- Swinging bar that bends up the end of a steel sheet, to free it from the one below.
- Datum: the bar's middle between its two hinge arms. Positions run along the bar.
- Hinge arms, 10 mm thick, join its side at ±343.5 mm. Lugs for two air cylinders, 12 mm thick, stand on top at ±356 mm.
- Plates for suction cups, 40 mm wide along the bar, hang below at -170, +170 and +510 mm. An upright plate closes the end at -473 mm and carries another pair of cups.
- Height between the cup plates and the lugs' feet: 40 mm.
- Each pair of cups pulls up to 236 N.
- It should be light, as it swings at every pick. 40 a year.

Everything on this bar is welded to a flat face, so square tube suits it better than round. It is 40 x 40 x 4 mm in S235, sawn square to 1010 mm, with no holes.

The length runs from the end plate at -473 mm to +537 mm, which is 7 mm past the last cup plate and leaves room for its weld.

Bending is small. A pair of cups at 170 mm pulls 236 N x 173.5 mm = 41 N·m between the arms, and 41 N·m / 5.5 cm³ = 7.4 MPa. The 40 mm height is given, so the wall is the remaining choice. At 4 mm it welds easily to the thicker arms and lugs, and the bar still weighs only about 4.2 kg. A solid bar of the same size would weigh nearly three times as much and load the cylinders for nothing.

The model, in CadQuery:

```python
"""End bar. It lies along x with its mid-length at the origin, which is at +32 mm from the datum between the hinge arms; z is up."""

import cadquery as cq

# lies along x about the origin
length, w, h, wall = 1010, 40, 40, 4


def section(length, w, h, wall):
    """A length of hollow section with corners of two walls' radius."""
    outer = cq.Workplane("YZ").box(h, w, length).edges("|X").fillet(2 * wall)
    inner = cq.Workplane("YZ").box(h - 2 * wall, w - 2 * wall, length).edges("|X").fillet(wall)
    return outer.cut(inner)


result = section(length, w, h, wall)
```
